A plastic propeller hub needs something better to lean on than the small step of its shaft. Design the piece that goes between.

Measure from the shaft's step. In front of it the shaft is 11.96 mm thick; behind it 14.94, with a 0.4 mm chamfer on the edge. The hub is PA12, 46 mm across with a 12.3 mm bore, and its rear face must sit 4 mm in front of the step. A slot for the drive pin, 4.4 by 29 mm, opens in that face. The seal's housing ends 10 mm behind the step.

The propeller pushes back with 300 N, and a lock nut clamps the hub from the front. The piece turns with the shaft at 1,500 rpm, in seawater. We need 36 a year.

Without it the hub would rest on a ring only 12.3 to 14.1 mm across: 38 mm² before the pin's slot is taken off, or at least 300 / 38 = 8 MPa from thrust alone, with the nut's clamping on top. PA12 would creep under that, and the nut would lose its grip.

A plain collar 36 mm across and 4 thick spreads the load over about 770 mm², even with the pin's slot taken off. Thrust then presses with 0.4 MPa.

It is turned from stainless 316, stiff enough at 4 mm to carry load out to its rim, and the same metal family as a seawater shaft wants beside it. The 12 mm bore is reamed, so the collar runs true. After parting off, the back is faced in soft jaws to keep both faces parallel; otherwise the propeller would wobble. The outer edges have 0.5 mm chamfers.

The part in OpenSCAD (millimetres):

```openscad
// Thrust collar. It spreads the shaft's shoulder over the plastic hub.

$fn = 96;

collar_d = 36;
collar_length = 4;
prop_bore = 12;
chamfer = 0.5;
eps = 0.01;

module make_tube(bore, d, length) {
    difference() {
        union() {
            cylinder(d1 = d - 2 * chamfer, d2 = d, h = chamfer);
            translate([0, 0, chamfer])
                cylinder(d = d, h = length - 2 * chamfer);
            translate([0, 0, length - chamfer])
                cylinder(d1 = d, d2 = d - 2 * chamfer, h = chamfer);
        }
        translate([0, 0, -eps])
            cylinder(d = bore, h = length + 2 * eps);
    }
}

make_tube(prop_bore, collar_d, collar_length);
```
